A robot's pedestal has four upright posts of 125 mm square steel tube, and this part ties two of them together so that the frame can't rack. The posts' facing sides are 425 mm apart. Some of these parts lie directly under the top plate, level with the posts' upper ends, and others have their centre line 258 mm above the floor. When the robot starts its swing with 4,900 N m about the vertical, each end sees a bending moment of about 0.7 kN m. The frame is hosed down now and then. A year's pedestals take 2,100.

Racking bends the ends, so a closed section welded all round suits the job. I use the posts' own stock, 125 mm square tube in S235. One size is then bought for the whole frame, and the faces lie flush for welding.

With a 6 mm wall the section modulus is about 100,000 mm³, so 0.7 kN m gives only 7 MPa. The size is set by the match with the posts, not by strength, and the surplus goes into stiffness.

The piece is sawn square to 425 mm, the full gap between the posts. Both ends are closed by the welds, so a 6 mm hole in the middle of the underside lets hot gas out. Facing down, it doesn't collect water.

The part in OpenSCAD (millimetres):

```openscad
// Rail.

$fn = 96;
eps = 0.01;

TUBE = 125;
TUBE_WALL = 6;
TUBE_R = 10;
POST_AT = 275;
RAIL_LENGTH = 2 * POST_AT - TUBE;
RAIL_VENT = 6;

module rounded_square(size, radius) {
    offset(r = radius)
        square(size - 2 * radius, center = true);
}

// Runs along y, centred on the origin.
module square_tube(length) {
    rotate([90, 0, 0])
        linear_extrude(height = length, center = true)
            difference() {
                rounded_square(TUBE, TUBE_R);
                rounded_square(TUBE - 2 * TUBE_WALL, TUBE_R - TUBE_WALL);
            }
}

module rail() {
    difference() {
        square_tube(RAIL_LENGTH);
        translate([0, 0, -TUBE / 2 - eps])
            cylinder(d = RAIL_VENT, h = TUBE_WALL + 2 * eps);
    }
}

rail();
```
